The thumb's slide sensor lies across the back of a glove, and its board is not quite square to the metal plate below. This part holds the board's front end. The plate has two tapped M1.6 holes, 4.5 mm apart, in a line square to the board. From the nearer hole, the board's rear face is 6.8 mm away at the height of its 1.8 mm mounting hole, which is 8.4 mm above the plate; the face leans 1.9 degrees toward the holes. The sensor's slider stops against this part's edge with up to 40 N, and that edge may lie no more than 3 mm from the mounting hole's axis. A 24 N sideways knock can strike the board's top, 17.7 mm above the plate. One a year, used indoors.

The lean has to be built in, because pulling a square bracket against the board would strain the board. The upright is therefore bent to 88.1 degrees from the foot rather than 90. It is 1.9 mm 5052 sheet, laser-cut, with one bend at 1.9 mm inside radius.

The upright is 5 mm wide, which puts the stop edge 2.5 mm from the hole's axis. A full knock gives 24 × 16.8 / 3.0 = 134 MPa at the bend, under the alloy's yield of about 190 MPa.

The foot widens to 7 mm and runs 2.5 mm past the second screw. A knock toward the foot tips the bracket about that toe, 7 mm from the nearer screw, so this screw would carry 24 × 17.7 / 7 = 61 N even without help from the other. The widening starts just beyond the bend, so the sheet folds at its 5 mm width. All holes are 1.8 mm.

The part in FreeCAD (millimetres):

```python
"""Thumb front bracket."""

import math

import FreeCAD as App
import Part
from FreeCAD import Vector

BACK_T, BACK_R, BACK_CROWN, BACK_FLAT = 1.52, 105, (15, 60), -9
BOARD_T = 1.6
BOARD_Y, BOARD_Z = 5.5, 10.5  # from the spring's line, and over the plate
MOUNT_X, MOUNT_Z = 21, -3.3
THUMB_SENSOR = ((80, -6.5, 58.5), 78, 6.5)  # origin, heading, climb
BRACKET_T, BRACKET_R, BRACKET_W, BRACKET_TOE = 1.9, 1.9, 5, 2.5  # the sheet bears a knock on the board
BRACKET_TOP, BRACKET_CORNER = 2, 2  # over the board screw: it stays clear of the terminals
FOOT_REACH, FOOT_CORNER = 6.1, 1.5  # from the upright's middle to the foot screw
THUMB_FOOT_W, THUMB_FOOT_HOLES = 7, (FOOT_REACH, FOOT_REACH + 4.5)
THUMB_FOOT = (3.5, THUMB_FOOT_HOLES[1] + BRACKET_TOE)  # where the wide foot begins and ends
SENSOR_HOLE = 1.8

X, Y, Z = Vector(1, 0, 0), Vector(0, 1, 0), Vector(0, 0, 1)


def polar(r, angle):
    """A point at that angle from the upright, leaning toward the first axis."""
    return r * math.sin(math.radians(angle)), r * math.cos(math.radians(angle))


def aimed(at, heading, droop, roll):
    return App.Placement(Vector(*at), App.Rotation(Z, heading) * App.Rotation(Y, droop) * App.Rotation(X, roll))


BACK_AXIS = App.Placement(Vector(0, BACK_CROWN[0], BACK_CROWN[1] - BACK_R), App.Rotation())
BACK_MID = BACK_R - BACK_T / 2
FLAT_END = BACK_MID * math.radians(BACK_FLAT)


def on_back(x, arc):
    """A place on the back plate's upper face, z outward."""
    rolled = max(arc, FLAT_END)
    roll = App.Placement(Vector(0, 0, 0), App.Rotation(X, -math.degrees(rolled / BACK_MID)))
    return BACK_AXIS * roll * App.Placement(Vector(x, arc - rolled, BACK_R), App.Rotation())


def under(point):
    """x and arc of the place on the back plate that lies straight under a point."""
    p = BACK_AXIS.inverse().multVec(point)
    arc = BACK_MID * math.atan2(p.y, p.z)
    return p.x, arc if arc > FLAT_END else FLAT_END + on_back(0, FLAT_END).inverse().multVec(point).y


SENSOR = aimed(THUMB_SENSOR[0], THUMB_SENSOR[1], -THUMB_SENSOR[2], 0)
BOARD = SENSOR * App.Placement(Vector(0, BOARD_Y, BOARD_Z), App.Rotation())


def thumb_bracket(end):
    """The thumb's board stands across the roll, so each of its brackets has its own lean and height: lean, height of the upright's hole."""
    hole = BOARD.multVec(Vector(end * MOUNT_X, BOARD_T / 2 + BRACKET_T / 2, MOUNT_Z))
    across = BOARD.Rotation.multVec(Y)
    seat = on_back(*under(hole + across * (sum(THUMB_FOOT_HOLES) / 2)))
    normal = seat.Rotation.multVec(Z)
    along = across.cross(normal).normalize()
    rise = along.cross(across)
    height = ((hole - seat.Base).dot(normal) - BRACKET_T / 2) / rise.dot(normal)
    foot_y = along.cross(normal)
    return math.degrees(math.asin(rise.dot(foot_y))), height


def strip(x, reach, lean, length, t, r):
    """The edge of a bent strip, with the inside radius r at its bend."""
    start = -(r + t / 2) * math.tan(math.radians((90 - lean) / 2))
    center = Vector(x, start, t + r)

    def toward(angle):
        return Vector(0, math.cos(math.radians(angle)), math.sin(math.radians(angle)))

    out, middle = toward(-lean), toward((-90 - lean) / 2)
    top = Vector(x, 0, t / 2) + Vector(0, *polar(length, lean))
    outer = [Vector(x, -reach, 0), Vector(x, start, 0), center + out * (r + t), top + out * (t / 2)]
    inner = [top - out * (t / 2), center + out * r, Vector(x, start, t), Vector(x, -reach, t)]
    edges = [
        Part.LineSegment(outer[0], outer[1]),
        Part.Arc(outer[1], center + middle * (r + t), outer[2]),
        Part.LineSegment(outer[2], outer[3]),
        Part.LineSegment(outer[3], inner[0]),
        Part.LineSegment(inner[0], inner[1]),
        Part.Arc(inner[1], center + middle * r, inner[2]),
        Part.LineSegment(inner[2], inner[3]),
        Part.LineSegment(inner[3], outer[0]),
    ]
    return Part.Face(Part.Wire([e.toShape() for e in edges]))


def bracket_body(lean, height, reach):
    """An angle whose bend lies at y = 0, its foot toward -y, with the board screw's hole in the upright."""
    section = strip(-BRACKET_W / 2, reach, lean, height + BRACKET_TOP, BRACKET_T, BRACKET_R)
    part = section.extrude(Vector(BRACKET_W, 0, 0))
    corners = [e for e in part.Edges if abs(e.Length - BRACKET_T) < 0.01 and e.CenterOfMass.z > height]
    part = part.makeFillet(BRACKET_CORNER, corners)
    hole = Vector(0, 0, BRACKET_T / 2) + Vector(0, *polar(height, lean))
    axis = Vector(0, -math.cos(math.radians(lean)), math.sin(math.radians(lean)))
    return part.cut(Part.makeCylinder(SENSOR_HOLE / 2, 4, hole - axis * 2, axis))


end = -1

lean, height = thumb_bracket(end)
body = bracket_body(lean, height, THUMB_FOOT_HOLES[0])

foot = Part.makeBox(THUMB_FOOT_W, THUMB_FOOT[1] - THUMB_FOOT[0], BRACKET_T, Vector(-THUMB_FOOT_W / 2, -THUMB_FOOT[1], 0))
uprights = [e for e in foot.Edges if e.BoundBox.ZLength > BRACKET_T / 2]
foot = foot.makeFillet(FOOT_CORNER, uprights)

part = body.fuse(foot).removeSplitter()
for y in THUMB_FOOT_HOLES:
    part = part.cut(Part.makeCylinder(SENSOR_HOLE / 2, 4, Vector(0, -y, -2)))

result = part.removeSplitter()
Part.show(result)
```
